Four of these struts stiffen a drone's landing gear, each running at 45 degrees from the end of a skid up to a leg, so a year's build takes 80. At each end an M3 bolt passes through a fork 8.3 mm wide, and the two bolts are 240 mm apart. The solid body behind each fork lies 7 mm from the bolt's axis, square to the skid or leg. If the drone lands on the very end of one skid, the strut is pushed with about 410 N. It works outdoors in wet grass.

Buckling decides a strut this slender. An 8 mm aluminium tube with a 0.8 mm wall fills the fork with 0.3 mm of play and buckles at π² x 69,000 x 119 / 240² = 1,400 N, over three times the load. At the bolts, 410 N on two walls of 3 x 0.8 mm is 85 MPa, which 6061-T6 bears.

The tube runs 5 mm past each hole. At 45 degrees its corner then reaches 6.4 mm toward the body behind the fork, inside the 7 mm available; with 6 mm it would touch. Square-sawn ends are therefore enough, with no flattening or end fittings. Two 3.2 mm holes, drilled in one jig, keep the 240 mm centres, and the tube is anodised.

CAD program (FreeCAD, mm):

```python
"""Long brace."""

import FreeCAD as App
import Part
from FreeCAD import Vector

TUBE_HOLE = 3.2
TUBE_WALL = 0.8
BRACE_D = 8
BRACE_END = 5
LONG_BRACE = 240
FAR = Vector(0, 1, 0)


def tube(d, wall, length, holes=()):
    """A sawn tube along z, with cross holes (z, diameter) along y."""
    piece = Part.makeCylinder(d / 2, length)
    piece = piece.cut(Part.makeCylinder(d / 2 - wall, length))
    for z, size in holes:
        piece = piece.cut(Part.makeCylinder(size / 2, 2 * d, Vector(0, -d, z), FAR))
    return piece


centres = LONG_BRACE

result = tube(BRACE_D, TUBE_WALL, centres + 2 * BRACE_END, [(BRACE_END, TUBE_HOLE), (BRACE_END + centres, TUBE_HOLE)])
Part.show(result)
```
